- With a cabinet's side panel off, a technician faces a row of batteries with bare terminals, up to 95 V DC within the row. This part keeps hands and tools off them.
- x from the cabinet's middle, heights from the tier floor, lengths from the row's middle. The row is 455 long.
- Terminals reach x 100.75, height 140.5 and, along the row, ±221. Keep at least 5.5 from them.
- At the row's rear end its leads, 7 thick, pass out beside a steel flange at x 97: one 66 high, the other about 86 or, in the top tier, 97.
- Below, a steel bar offers two flat strips at x 112, from 7 to 23 and from 57 to 73 high, with M4 threads at ±200, 14 high.
- Above, a shelf's lip offers a face at x 93, from 153.5 to 171 high, with M4 threads at ±200, 162.25 high.
- The side panel's inner face is at x 123.7; screw heads are 3.1 high.
- The batteries give off traces of hydrogen, which must rise away.
- The links should be checked without removing it.
- 12,000 a year, 0 to 40 C.

The shield must insulate and be seen through, so it is clear polycarbonate, of a flame-retardant grade because it lies next to live terminals. A constant 1 mm thickness lets it be die-cut with all its holes at one stroke, then folded hot four times.

It is a Z in section. The front lies on the bar at x 112, which is 11 from the terminals. At 153.5 high it turns inward as a roof, 13 above them, and a lip then runs up the shelf's face. Screws at bar and shelf hold both long edges. Their heads reach x 116.1, which leaves 7.6 to the side panel.

Hydrogen would collect under a closed roof, so the roof has 64 holes of 2.4 mm, 7 apart. Holes of 4 mm would be too small for a finger, but a 3 mm screwdriver passes them and can reach a terminal 13 below. The 64 open 290 mm2 to the gas, against the 276 of 22 holes of 4 mm, 20 apart.

The shield is 457 long, 2 more than the row. Its folds have a 2 mm inside radius, and its outer corners are rounded to 3 for the hands that lift it off. Open ends would be a hazard: the last terminals lie only 7 inside them, and at the rear a finger fits the 15 between flange and front. So each end has a flap, folded in from the front to x 97, from 75 to 151 high and 6.5 from the terminals. The 2.5 left between flap and roof is too little for a 3 mm screwdriver, but the flap's upper inner corner is rounded to 3, which leaves 5.5 at its edge, and there one still passes. Before the shield is made, that corner must be square. A notch in the flap's inner edge, from its foot up to 102 high, lets out the upper lead of every tier. It is 8 deep, too narrow for a finger; the lead takes 7 of that, and is pressed back to the flange where it bows out. The lower lead passes beneath the flap. Even then one weak spot remains: a thin tool slipped in beside a lead and turned steeply up could touch the last terminal, which begins 27 above the notch. Whether that may stay is for the lead engineer to say. How far a hard push bends the front inward is to be tested.

The model, in CadQuery, which still rounds the flaps' upper inner corners:

```python
"""Terminal shield. Covers a row's blades from the side, from above and at the ends; gas leaves by the holes in its roof. Here x runs along the row from its middle, y up from the bar's middle, 40 above the tier floor, and z outward from the bar's strips, at the cabinet's x 112."""

import cadquery as cq

CLEAR = {3: 3.4, 4: 4.5, 5: 5.5, 6: 6.6, 8: 9}
CORNER = 3  # radius of blank corners that a hand or a wire meets
VENT_D = 2.4  # keeps out a 3 mm screwdriver
BLOCK_L = 151
BLOCK_W = 65
TIER_PITCH = 171
ROWS = (7, 7, 6)  # blocks a side, from the bottom tier up
PAD_ROOM = 2
LINER = 0.5
ROW_L = max(ROWS) * BLOCK_W
SHELF_X = 93
SHELF_LIP = TIER_PITCH - LINER - BLOCK_L - PAD_ROOM
BAR_X, BAR_RISE = 97, 40  # face of the retaining bars, and their middle above a floor
BAR_W = 30
BAR_DEPTH = 15
BAR_BRIM = 18
BRIM_MID = 26
SHIELD_L, SHIELD_T, SHIELD_R = ROW_L + PAD_ROOM, 1, 2
SHIELD_SCREWS, SHIELD_VENTS, SHIELD_VENT_PITCH = (-200, 200), 64, 7
END_FLAP, LEAD_NOTCH = (75, 151), (102, 8)  # heights above the tier floor; the notch runs from the flap's foot up to 102, and is 8 deep
LIP_SCREW_DROP = SHELF_LIP / 2


shelf, lip = TIER_PITCH - BAR_RISE, SHELF_X - BAR_X - BAR_DEPTH
roof = shelf - SHELF_LIP
brim = -BAR_W / 2 - BAR_BRIM
outer = SHIELD_R + SHIELD_T  # outside radius of the bends

shield = (
    cq.Workplane("YZ")
    .moveTo(brim, 0)
    .lineTo(roof - SHIELD_R, 0)
    .tangentArcPoint((SHIELD_R, -SHIELD_R))
    .lineTo(roof, lip + outer)
    .tangentArcPoint((outer, -outer))
    .lineTo(shelf - SHIELD_T, lip)
    .lineTo(shelf - SHIELD_T, lip + SHIELD_T)
    .lineTo(roof + outer, lip + SHIELD_T)
    .tangentArcPoint((-SHIELD_R, SHIELD_R))
    .lineTo(roof + SHIELD_T, -SHIELD_R)
    .tangentArcPoint((-outer, outer))
    .lineTo(brim, SHIELD_T)
    .close()
    .extrude(SHIELD_L / 2, both=True)
    .edges("|Z and (<Y or >Y)")
    .fillet(CORNER)
)

screws = (
    cq.Workplane("XY", origin=(0, 0, lip))
    .pushPoints([(x, y) for x in SHIELD_SCREWS for y in (-BRIM_MID, shelf - LIP_SCREW_DROP)])
    .circle(CLEAR[4] / 2)
    .extrude(SHIELD_T - lip)
)
vents = (
    cq.Workplane("XZ", origin=(0, roof, lip / 2))
    .rarray(SHIELD_VENT_PITCH, 1, SHIELD_VENTS, 1)
    .circle(VENT_D / 2)
    .extrude(-SHIELD_T)
)

# End flaps, folded in from the front as far as the bar's face
low, high, notch = (h - BAR_RISE for h in (*END_FLAP, LEAD_NOTCH[0]))
notch_z = LEAD_NOTCH[1] - BAR_DEPTH
inside = (
    cq.Workplane("XY", origin=(0, 0, -BAR_DEPTH))
    .box(SHIELD_L - 2 * SHIELD_T, 2 * shelf, 2 * BAR_DEPTH)
    .edges("|Y and >Z")
    .fillet(SHIELD_R)
)
flaps = (
    cq.Workplane("YZ")
    .polyline([(low, SHIELD_T), (high, SHIELD_T), (high, -BAR_DEPTH), (notch, -BAR_DEPTH), (notch, notch_z), (low, notch_z)])
    .close()
    .extrude(SHIELD_L / 2, both=True)
    .edges("|X exc >Z")
    .fillet(CORNER)
    .edges("|Y and >Z")
    .fillet(outer)
    .cut(inside)
)
reliefs = (  # the front's ends give way to the flaps' bends, with a slit above and below each
    cq.Workplane("XY", origin=(0, (low + high) / 2, -SHIELD_T))
    .rarray(SHIELD_L, 1, 2, 1)
    .rect(2 * outer, high - low + 2 * SHIELD_T)
    .extrude(2 * SHIELD_T)
)

result = shield.cut(reliefs).union(flaps).cut(screws).cut(vents)
```
